- Holds the trailing front roller of a floor robot and swivels freely.
- Datum: swivel axis; z = 0 on the floor; forward is positive.
- Steel stem: 4 mm, its 7 mm head under z = 25; it turns in a 4.2 mm socket that opens in the well's roof, its mouth chamfered to 4.8 mm.
- Well in the chassis: radius 22.5, roof at z = 31. The roof carries the load.
- Roller: radius 10, 16 wide, on a 3 × 22 mm steel axle, knurled to 3.24 mm at one end, 6 behind the swivel axis at z = 10.
- Door sills of 15 mm arrive from the front. The roller itself can climb only about 4 mm.
- Loads: 5 N rolling, 34 N when set down nose first, 27 N push against a sill.
- Hair and grit; no grease.
- 100,000 a year.

The sill decides the shape. The roller can climb 4 mm, so the fork must lift it over the rest. Its two cheeks reach down to z = 4 and ramp up forward at 42 degrees to z = 17.4, just under the drum's edge, at 16.8 ahead of the swivel axis. A gentler ramp of 35 degrees, aimed at the drum's full radius, would fall short of that edge: the cheeks' rounded ends would cut it off at z = 15.5 on the inner side and 14.4 on the outer. The stem's play lets the front dip by 0.4, so nothing would be left over a 15 mm sill, which could catch on the upright ends. The steeper ramps still start at 17.0 with that dip, 2 mm over the sill. With a friction of 0.3, lifting the 5 N on the roller takes about 8 N of the 27 N push.

The drum, 42 mm across, fills the well with 1.5 mm of room all round, which keeps most hair off the stem.

Acetal slides on the roof without grease and wears well on sills. The load passes through a small raised face of 3.8 mm radius: 34 N on 27 mm² is 1.3 MPa on average. The roller stands 6 behind the axis, outside this face, so the face bears hardest at its rear edge and the stem takes the rest of the moment. Even all of it, 34 × 6 = 204 N mm, bends the 4 mm steel with only 32 MPa. The push against a sill bends it harder: 27 N at the cheeks' feet, 27 mm below the roof, makes 729 N mm and 116 MPa, which mild steel still bears. A small radius also keeps the swivel's friction torque low.

The fork is injection moulded round the stem, whose head takes any pull. The cheeks are 2.9 mm thick and 16.4 apart at their roots; their draft makes this 2.5 and 16.8 at the axle, leaving 0.4 each side of the roller. Two side actions form the axle's holes. These are only 0.02 tight, less than moulding can hold to, so it is the axle's knurled end, pressed into its cheek, that keeps it in. The drum is hollow from below, with walls near 2 mm.

The model, in OpenSCAD:

```openscad
// Caster fork.

$fn = 96;

WALL = 2;
THIN = 1.6;
DRAFT = 0.6;
SNUG = 0.02;
END_PLAY = 0.2;

CASTER_TRAIL = 6;
CASTER_R = 10;
CASTER_W = 16;
CASTER_PIN = 3;
FORK_R = 21;
FORK_Z = [17.5, 29];
CASTER_ROOF = 31;
FORK_SKID = 4;    // the cheeks ramp down to this height, which is all that the roller has to climb
RAMP_END = 16.8;  // the front ramps reach the drum's edge here, before the cheeks' rounded ends can cut them off
STEM_D = 4;

eps = 0.01;

function chord(r, v) = sqrt(r * r - v * v);

STEM_FOOT = FORK_Z[1] - 4;

low = FORK_Z[0];
top = FORK_Z[1];
knee = chord(CASTER_R, CASTER_R - FORK_SKID) - CASTER_TRAIL;  // the front ramp ends where the roller comes out of the cheeks

// Lays a sketch in y and z, and extrudes it to both sides of the middle.
module across(width) {
    rotate([90, 0, 90])
        linear_extrude(height = width, center = true)
            children();
}

module drum() {
    rotate_extrude()
        polygon([
            [0, top],
            [FORK_R - 2, top],
            [FORK_R - 0.2, top - 2],
            [FORK_R, low],
            [FORK_R - THIN, low],
            [FORK_R - THIN - 0.2, top - 2.6],
            [FORK_R - 2.8, top - WALL],
            [3.8, top - WALL],
            [3.7, top - 4],
            [0, top - 4]
        ]);
}

// The right cheek, narrowing downwards by its draft on every side.
module cheek() {
    inner = CASTER_W / 2 + 0.2;
    outer = inner + 2.9;
    start = top - WALL + 0.5;
    end = FORK_SKID - 1;
    slope = (start - end) * tan(DRAFT);

    intersection() {
        translate([0, 0, end])
            cylinder(h = start - end, r1 = FORK_R - 0.8 - slope, r2 = FORK_R - 0.8);
        rotate([90, 0, 0])
            linear_extrude(height = 2 * FORK_R, center = true)
                polygon([
                    [inner + slope, end],
                    [outer - slope, end],
                    [outer, start],
                    [inner, start]
                ]);
    }
}

difference() {
    union() {
        drum();
        translate([0, 0, top - 1])
            cylinder(h = CASTER_ROOF - END_PLAY - top + 1, r = 3.8);
        cheek();
        mirror([1, 0, 0]) cheek();
    }

    // ramps
    across(2 * FORK_R)
        polygon([
            [-FORK_R, 0],
            [FORK_R, 0],
            [FORK_R, low - 0.1],
            [RAMP_END, low - 0.1],
            [knee, FORK_SKID],
            [-3 - CASTER_TRAIL, FORK_SKID],
            [-FORK_R, low - 0.1]
        ]);

    // stem
    translate([0, 0, STEM_FOOT - eps])
        cylinder(h = CASTER_ROOF - STEM_FOOT + eps, d = STEM_D);

    // roller's pin
    across(CASTER_W + 8)
        translate([-CASTER_TRAIL, CASTER_R])
            circle(d = CASTER_PIN - SNUG);
}
```
